A pairing button sits too deep in a classroom robot for a finger. Design what the finger presses.

Take the control board's face as zero and count outward. The button's stem, 3 x 1.4, ends at 4.3, moves 0.25 and needs 1.6 N. The housing panel runs from 5.5 to 7, with a rounded opening 5 x 3.8 centred on the stem. Inside, a wall stands 2.4 from the centre on one long side, and a post 4.3 from the centre at one end.

The part is dropped into the panel from inside before the board is fitted. It must not fall out or be pulled out by a child, must not rest on the button, and should be found by touch. 6,000 a year.

A child must not be able to pull this out, so it is a knob on a flange larger than the opening, put in from inside. ABS moulded in one shot is enough for 1.6 N.

The knob is 4.6 x 3.4, which leaves 0.2 a side in the opening. It is 3.5 high: 1.5 through the panel and 2 proud, so a fingertip finds it. It tapers by 1 degree and its top edge is rounded 0.3.

The flange is 6.6 x 4.4. It overlaps the opening by 0.8 at each end and 0.3 at each side, so it still catches with the knob pushed right over. Its half width of 2.2 clears the wall by 0.2, and its end clears the post by 1.

The thickness sets the feel. From the panel's inner face at 5.5 to the stem at 4.3 there is 1.2. A flange of 1 leaves 0.2 free, so the cap never holds the button down, and a press moves 0.45 in all.

The part in CadQuery (millimetres):

```python
"""Button cap. z = 0 is the panel's inner face, 5.5 out from the control board's face, and +z points outward.

PANEL_Y (the panel's outer face) and PORT_Y (the board's face) are counted from the robot's axle.
"""

import cadquery as cq

DRAFT = 1
PANEL_Y, PANEL_T = 39, 1.5
PANEL_BACK = PANEL_Y - PANEL_T
PORT_Y = 32
BUTTON_H = 3.5
STEM_H = 0.8
CAP_L = 4.6
CAP_W = 3.4
CAP_FLANGE_W = 4.4
BUTTON_PROUD = 2
BUTTON_GAP = 0.2


def cap_body(flange, thickness, height):
    """A cap's knob along +z, on a flange of that length and thickness."""
    base = cq.Workplane("XY").placeSketch(
        cq.Sketch().rect(flange, CAP_FLANGE_W).vertices().fillet(1).reset()
    ).extrude(-thickness)
    knob = cq.Workplane("XY").placeSketch(
        cq.Sketch().rect(CAP_L, CAP_W).vertices().fillet(0.8).reset()
    ).extrude(height, taper=DRAFT)
    return base.union(knob).faces(">Z").edges().fillet(0.3)


def make_button_cap():
    """A finger's knob that stands out through the panel"""
    return cap_body(CAP_L + 2, PANEL_BACK - BUTTON_GAP - PORT_Y - BUTTON_H - STEM_H, PANEL_T + BUTTON_PROUD)


result = make_button_cap()
```
